One half of the roof over a laboratory enclosure is closed by this panel, which keeps acid vapour in so that a fan can draw it off. It fills a clear opening of 1,020 × 1,220 mm between four 40 mm profiles, whose slots are 8.2 mm wide and 13.5 mm deep and hold a U-shaped rubber gasket; the panel should enter each slot by about 6 mm. At both ends of one 1,220 mm side an upright post fills the corner beyond the opening, and the gasket needs 7.5 mm at every corner. Nothing stands on this half, and 12 panels are needed a year.

Only its own weight loads this panel, so the choice is between sag, weight and acid. Aluminium sheet of 1.9 mm weighs 1.03 × 1.23 × 0.0019 × 2,680 = 6.5 kg and can be anodised. Steel of that thickness would weigh almost three times as much and rust from any scratch in its paint. The aluminium may sag up to 7 mm in the middle, which does no harm on a panel that carries nothing.

With 6 mm in each slot it measures 1,032 × 1,232 mm. The gasket grips the edge, so there are no screw holes to seal.

At two corners a square edge would run into the post. All four are notched by 7.5 mm both ways, which gives the gasket its room and lets the sheet go in either way round. The sheet is laser-cut flat, and the notches come in the same cut.

The model, in CadQuery:

```python
"""Roof sheet."""

import cadquery as cq

STIFF = 1.9
WIDTH, DEPTH = 2200, 1300
HOOD = 40  # profile size
HOOD_SPAN, HOOD_REACH = WIDTH - 2 * HOOD, DEPTH - 2 * HOOD
ROOF_BAY = HOOD_SPAN / 2 - HOOD
PANEL_GRIP, GASKET_GRIP = 6, 7.5  # how far a panel enters the slot, and its gasket at the corners

wide, high = ROOF_BAY + 2 * PANEL_GRIP, HOOD_REACH + 2 * PANEL_GRIP
notch = max(PANEL_GRIP, GASKET_GRIP)  # the corners clear a third profile

result = (
    cq.Workplane("XY")
    .box(wide, high, STIFF)
    .faces(">Z")
    .workplane()
    .rect(wide, high, forConstruction=True)
    .vertices()
    .rect(2 * notch, 2 * notch)
    .cutThruAll()
)
```
